Between a loudspeaker's rubber mounting pad and the ring that carries it there has to be a distance piece, so that the cable plug on the loudspeaker's back, 14 mm high, has room.

- Distance from the pad's face to the ring's inner face: 20 mm.
- Pad: 60 × 30 mm, its long side along the ring; it needs support over its whole face.
- Ring: inner face 60 mm wide or more, curved to radius 1,720 mm along its length.
- Two M6 screws, 40 mm apart along the ring, come through the ring's wall. Round each, on the pad's side, is a Ø10 mm metal tube that takes the full clamping force. It must bear on metal right against the ring, so that the rubber is squeezed no further than the tubes allow.
- 64 a year, indoors, as light as is practical.

Rectangular tube of 30 × 20 × 2 mm already has the pad's width and the wanted height, so a 60 mm length needs only sawing and drilling. A solid block would be heavier and need deep counterbores.

The holes differ from wall to wall. The wall at the pad has 10.2 mm holes, which let the distance tubes through. The wall at the ring has 6.6 mm holes, which pass only the screws. The tubes therefore stop on the far wall and press that 2 mm wall toward the ring, so the clamping force does not crush the spacer's height.

The flat piece touches the curved ring at its two ends, with 0.26 mm of air in the middle, so it cannot rock.

6063-T6 is the usual alloy for such tube.

The part in build123d (millimetres):

```python
"""Spacer."""

from build123d import *

MOUNT_X = 20
MOUNTS = ((-MOUNT_X, 0), (MOUNT_X, 0))
SPACER_L, SPACER_W, SPACER_T, SPACER_WALL = 60, 30, 20, 2
DISTANCE_D = 10
DISTANCE_PLAY = 0.2
CLEAR = {3: 3.4, 4: 4.5, 5: 5.5, 6: 6.6, 8: 9, 10: 11, 16: 18}
UP = (Align.CENTER, Align.CENTER, Align.MIN)

with BuildPart() as spacer:
    with BuildSketch(Plane.YZ):
        with Locations((0, SPACER_T / 2)):
            Rectangle(SPACER_W, SPACER_T)
            Rectangle(SPACER_W - 2 * SPACER_WALL, SPACER_T - 2 * SPACER_WALL, mode=Mode.SUBTRACT)
    extrude(amount=SPACER_L / 2, both=True)
    with Locations(*MOUNTS):
        Hole(CLEAR[6] / 2)
        Cylinder((DISTANCE_D + DISTANCE_PLAY) / 2, SPACER_WALL, align=UP, mode=Mode.SUBTRACT)

result = spacer.part
```
